Removable right cover of a service robot's base, outer face at x −205. Datum: floor midway between wheels; (y rearward; z up).

- Floor top z 114: M4 screws from below, x −191.5, y −165/−50/120/270.
- Frame posts, 20 square, centred x −191.5, y −249.5/−100/202.
- Frame rail: top z 292.5. Nuts on it, 10 across, 6 high, x −191.5, y −230/−158/−116/−55/32/112/232/296, carry sheets at z 298.5.
- Drive screws: heads 5 high on the floor, x −213, y ±192/±212.
- Wheels outside, from x −230, tops at z 152: the cover comes off over them.
- Door 114 x 128, centre (−185.5; 220); hinge M3 (−117; 186/226). Locked, its cam catches behind the frame rail.
- Touch panel: body 176 x 112, centre (19; 204), M3 on 196 x 132.
- Buttons M19: (155; 155/190/225/260). Sonar M18: (277; 146).
- Ends: y −267 and 309. Hand loads; 20 yearly.

Removal shapes this cover: it must slide out past nuts and screw heads, then lift over the wheels. I fold it from 1.5 mm 5052 as a channel, 576 long and 182.5 high, with a 24 flange below and a 20 flange above.

The upper flange slides into the 6 mm gap between rail and sheets. Eight slots, open at its edge and 15 wide, pass the 10 mm nuts. The lower flange takes four pressed-in M4 nuts, so only four screws hold the cover once the door is unlocked. While it is locked, its cam behind the rail keeps the cover from sliding out.

Four notches, 32 wide and 6 high, interrupt the lower fold. They clear the posts, and at the two axles they let the cover pass outward over the 5 mm drive heads.

The door's opening is 116 x 130, which leaves 1 all round. The touch panel's is 178 x 114. Pressed-in M3 nuts take the panel and the hinge, because 1.5 sheet is too thin for threads.

CAD program (FreeCAD, mm):

```python
"""Base side right."""

import math
import FreeCAD as App
import Part
from FreeCAD import Vector

UP = Vector(0, 0, 1)
LEFT = Vector(1, 0, 0)
RIGHT = Vector(-1, 0, 0)
REAR = Vector(0, 1, 0)
SIDES = (1, -1)
CLINCH_HOLE = {3: 4.2, 4: 5.4}
SHEET, BEND_R = 1.5, 2  # covers and cases
PANEL_PLAY = 0.3  # of a fitting's barrel in its hole: 22.3 for an M22 operator, IEC 60947-5-1
AXLE_Y = 202
HALF, BASE_FRONT, BASE_REAR, CORNER = 205, -267, 345, 35
FLOOR_Z, FLOOR_T, DECK_Z = 110, 4, 300
FLOOR_TOP = FLOOR_Z + FLOOR_T
TUBE = 20
COVER_GAP = 2  # round the side covers, for the welded frame's scatter, its beads and two coats
WELD_NUT = 10
RAIL_X = HALF - SHEET - COVER_GAP - TUBE / 2
POST_Y = {1: (-140, AXLE_Y), -1: (-100, AXLE_Y)}
LIP, SIDE_NOTCH = 24, (32, 6)  # flanges of the covers; notches round the posts and the drives' screws
SIDE_SCREW_Y, SHELF_SCREW_Y, TRUNK_SCREW_Y, DECK_SCREW_Y = (-165, -50, 120, 270), (-230, -158, -116), (-55, 32), (112, 232, 296)
DOOR_Y = -128
DOOR_W = 115
DOOR_Z = 156
DOOR_H = 128
DOOR_HINGE_Z = 206
TOUCH_Y = 19
TOUCH_Z = 204
TOUCH_BODY = (176, 112, 28)
TOUCH_HOLES = (196, 132)
BUTTON_Y, BUTTON_Z = 155, [260 - 35 * k for k in range(4)]
SIDE_SONAR_Y, SIDE_SONAR_Z = 277, 146
DOOR_HINGE = (58, 19, 2, 3.5, 11, 40, 3)


def corners(w, h):
    return [(a * w / 2, b * h / 2) for a in SIDES for b in SIDES]


def block(x0, x1, y0, y1, z0, z1):
    return Part.makeBox(x1 - x0, y1 - y0, z1 - z0, Vector(x0, y0, z0))


def rods(points, way, d, length):
    return [Part.makeCylinder(d / 2, length, p, way) for p in points]


def pad(box, radius):
    """A plate as thick as the sheet, with its corners rounded."""
    return box.makeFillet(radius, [e for e in box.Edges if abs(e.Length - SHEET) < 1e-6])


def side_pad(y, z, w, h, radius):
    """A pad through the right wall, centred on y and z."""
    return pad(block(-HALF, -HALF + SHEET, y - w / 2, y + w / 2, z - h / 2, z + h / 2), radius)


def strip(y, top):
    """The section of the bent sheet: its outer face runs through the corners, and the metal lies inside."""
    outer = BEND_R + SHEET
    x, low, high = HALF - outer, FLOOR_TOP + outer, top - outer  # centres of the bends

    def point(px, pz):
        return Vector(px, y, pz)

    def line(a, b):
        return Part.LineSegment(point(*a), point(*b)).toShape()

    def bend(z, r, hand):
        k = r * math.sqrt(0.5)
        return Part.Arc(point(x, z + hand * r), point(x + k, z + hand * k), point(x + r, z)).toShape()

    edges = [
        line((HALF - LIP, FLOOR_TOP), (x, FLOOR_TOP)),
        bend(low, outer, -1),
        line((HALF, low), (HALF, high)),
        bend(high, outer, 1),
        line((x, top), (HALF - TUBE, top)),
        line((HALF - TUBE, top), (HALF - TUBE, top - SHEET)),
        line((HALF - TUBE, top - SHEET), (x, top - SHEET)),
        bend(high, BEND_R, 1),
        line((HALF - SHEET, high), (HALF - SHEET, low)),
        bend(low, BEND_R, -1),
        line((x, FLOOR_TOP + SHEET), (HALF - LIP, FLOOR_TOP + SHEET)),
        line((HALF - LIP, FLOOR_TOP + SHEET), (HALF - LIP, FLOOR_TOP)),
    ]
    return Part.Face(Part.Wire(edges))


RAIL_SCREW_Y = SHELF_SCREW_Y + TRUNK_SCREW_Y + DECK_SCREW_Y


def wall(s, points):
    """(y, z) points on the outer face of side s."""
    return [Vector(s * HALF, y, z) for y, z in points]


DOOR_SCREWS = [(DOOR_Y + DOOR_HINGE[4], DOOR_HINGE_Z + s * DOOR_HINGE[5] / 2) for s in SIDES]
TOUCH_SCREWS = [(TOUCH_Y + y, TOUCH_Z + z) for y, z in corners(*TOUCH_HOLES)]


def base_side(s):
    """A side before its fittings, drawn as the left one. With its four screws out, and the right one's door unlocked, it is drawn outward, lifted over the wheels and taken off."""
    top, (wide, tall) = DECK_Z - SHEET - COVER_GAP, SIDE_NOTCH
    side = strip(BASE_FRONT, top).extrude(REAR * (BASE_REAR - CORNER - 1 - BASE_FRONT))
    cuts = []
    for y in (BASE_FRONT + wide / 2, -AXLE_Y, *POST_Y[s]):
        cuts.append(block(HALF - LIP, HALF, y - wide / 2, y + wide / 2, FLOOR_TOP, FLOOR_TOP + tall))
    cuts += rods([Vector(RAIL_X, y, FLOOR_TOP) for y in SIDE_SCREW_Y], UP, CLINCH_HOLE[4], SHEET)
    w, h, x = TUBE + WELD_NUT + 2 * COVER_GAP, WELD_NUT + 5, RAIL_X - TUBE / 2
    for y in RAIL_SCREW_Y:
        cuts.append(pad(block(x - w / 2, x + w / 2, y - h / 2, y + h / 2, top - SHEET, top), 3))
    cuts += rods(wall(1, [(SIDE_SONAR_Y, SIDE_SONAR_Z)]), RIGHT, 18 + PANEL_PLAY, SHEET)
    return side.cut(cuts)


part = base_side(-1).mirror(Vector(0, 0, 0), Vector(1, 0, 0))
cuts = [
    side_pad(DOOR_Y - DOOR_W / 2, DOOR_Z + DOOR_H / 2, DOOR_W + 1, DOOR_H + 2, 4),
    side_pad(TOUCH_Y, TOUCH_Z, TOUCH_BODY[0] + 2, TOUCH_BODY[1] + 2, 1),
]
cuts += rods(wall(-1, TOUCH_SCREWS + DOOR_SCREWS), LEFT, CLINCH_HOLE[3], SHEET)
cuts += rods(wall(-1, [(BUTTON_Y, z) for z in BUTTON_Z]), LEFT, 19 + PANEL_PLAY, SHEET)

result = part.cut(cuts).removeSplitter()
Part.show(result)
```
